In a rotating rectifier, a stud diode or a terminal screw clamps a live plate onto a threaded metal seat, which is buried at the root of a resin spigot. Design that seat. Distances run from the plate's back face, into the spigot.

- Plate: 1.5 mm thick, with a 6.6 mm hole. It must rest on metal only; the resin starts at 1 mm.
- Thread: M6. Diode studs reach 9.2 to 10 mm and must not touch bottom; a terminal screw reaches about 6 mm.
- Tightening: 2 N m, about 1.7 kN.
- Spin: the diode pulls sideways with about 60 N.
- Earthed metal starts at 13.3 mm on the same axis and, from 6 mm on, surrounds the 12 mm spigot. At least 1.5 mm of resin must remain to both.
- Resin is pressed round the part hot and must stay out of the thread.

Quantity: 20,000 a year.

The difficulty is a long stud in a short blind body. The longest stud reaches 10 mm, so I put the floor at 10.5 mm and close it with a 0.8 mm wall. The length of 11.3 mm leaves 2 mm of resin to the earthed metal behind.

A tap cannot cut full thread to a flat floor. The M6 thread therefore ends at 7.5 mm in an undercut 6.2 mm across and 3 mm long, where the stud's tip turns freely.

A 10 mm collar, 1 mm high, carries the plate clear of the resin. Its seat round the plate's hole is 44 mm², so 1.7 kN gives 38 MPa. The body is 8 mm across, with a 7.2 mm groove and a knurl, drawn plain, to anchor it. The buried edge is rounded.

I turn it from free-cutting brass in one set-up, which keeps the collar square to the thread.

The model, in OpenSCAD:

```openscad
// Stud insert. Live: takes a diode or a terminal screw at the root of a resin spigot.

$fn = 96;

THREAD_D = 6;
PLATE_T = 1.5;
AIR_GAP = 1;  // rotation drives cooling air outward between plate and resin
INSERT_D = 8;
LIVE_GROOVE_D = 7.2;
GROOVE_W = 2;
COLLAR_D = 10;  // the plate bears on the live inserts' collars alone
END_WALL = 0.8;  // buried ends are closed against resin and screw tips, and rounded
END_R = 0.8;
STUD_ROOM = 12;  // under the diode's seat: takes standard studs of 10.7 to 11.5
UNDERCUT_D = 6.2;  // the tap runs out here, so a stud turns freely down to the floor
UNDERCUT_W = 3;
MOUTH_CHAMFER = 0.2;
STUD_HOLE_L = STUD_ROOM - PLATE_T;
STUD_INSERT_L = STUD_HOLE_L + END_WALL;
STUD_THREAD_L = STUD_HOLE_L - UNDERCUT_W;
eps = 0.01;

// An insert's outside, with the collar that carries the plate.
module insert_blank(length) {
    rotate_extrude()
        difference() {
            union() {
                hull() {
                    square([INSERT_D / 2, length - END_R]);
                    square([INSERT_D / 2 - END_R, length]);
                    translate([INSERT_D / 2 - END_R, length - END_R])
                        circle(r = END_R);
                }
                square([COLLAR_D / 2, AIR_GAP]);
            }
            translate([LIVE_GROOVE_D / 2, (length - GROOVE_W) / 2])
                square([INSERT_D / 2, GROOVE_W]);
        }
}

module mouth_chamfer() {
    translate([0, 0, -eps])
        cylinder(h = MOUTH_CHAMFER + 2 * eps,
                 r1 = THREAD_D / 2 + MOUTH_CHAMFER + eps,
                 r2 = THREAD_D / 2 - eps);
}

difference() {
    insert_blank(STUD_INSERT_L);
    translate([0, 0, -eps])
        cylinder(h = STUD_THREAD_L + 2 * eps, d = THREAD_D);
    translate([0, 0, STUD_THREAD_L])
        cylinder(h = UNDERCUT_W, d = UNDERCUT_D);
    mouth_chamfer();
}
```
